A sprung steel clamp holds microphones in a shock mount. This lining sits between the steel and the microphone.

Given:
- the clamp at rest is 34.2 mm across inside and 46 mm high, and covers 336° with a gap at the back;
- it opens to 42 mm inside;
- eight rivet tails stand 0.6 mm into it.

Needed:
- a 35 mm microphone must slide in with 1 mm to spare when open, and a 31 mm one must be gripped;
- the clamp presses with 50 to 100 N, and friction should reach 0.4;
- painted microphone bodies must not be marked;
- it stays in place as the clamp flexes at every swap, and keeps out of the gap.

Black, for indoor use. One per mount, 50,000 a year.

The thickness is boxed in. With the clamp open at 42 mm, a 36 mm passage allows 3 mm a side. At rest the same 3 mm gives a bore of 28.2 mm, which is 2.8 mm under the thinnest microphone. It also leaves 2.4 mm of soft material over the rivet tails, so they do not mark the paint.

Self-adhesive EVA foam suits this: it grips paint, gives with the steel and comes in sheet of stock thickness. A steel-rule die cuts it as a plain rectangle, and it is laid round the bore by hand. The friction of 0.4 should be measured on real microphone bodies.

It covers the full 46 mm of height and wraps 332°, so it ends about 0.6 mm short of the steel at each side of the gap and cannot be pinched there.

The model, in CadQuery:

```python
"""Liner."""

import math

import cadquery as cq

BAND_R, BAND_H = 17.5, 46
BAND_T = 0.4
LINER_T, LINER_WRAP = 3, 166

bore = BAND_R - BAND_T - LINER_T
outer = bore + LINER_T
end = math.radians(LINER_WRAP - 90)
x, y = math.cos(end), math.sin(end)

liner = (
    cq.Workplane("XY")
    .moveTo(-outer * x, outer * y)
    .threePointArc((0, -outer), (outer * x, outer * y))
    .lineTo(bore * x, bore * y)
    .threePointArc((0, -bore), (-bore * x, bore * y))
    .close()
    .extrude(BAND_H / 2, both=True)
)

result = liner
```
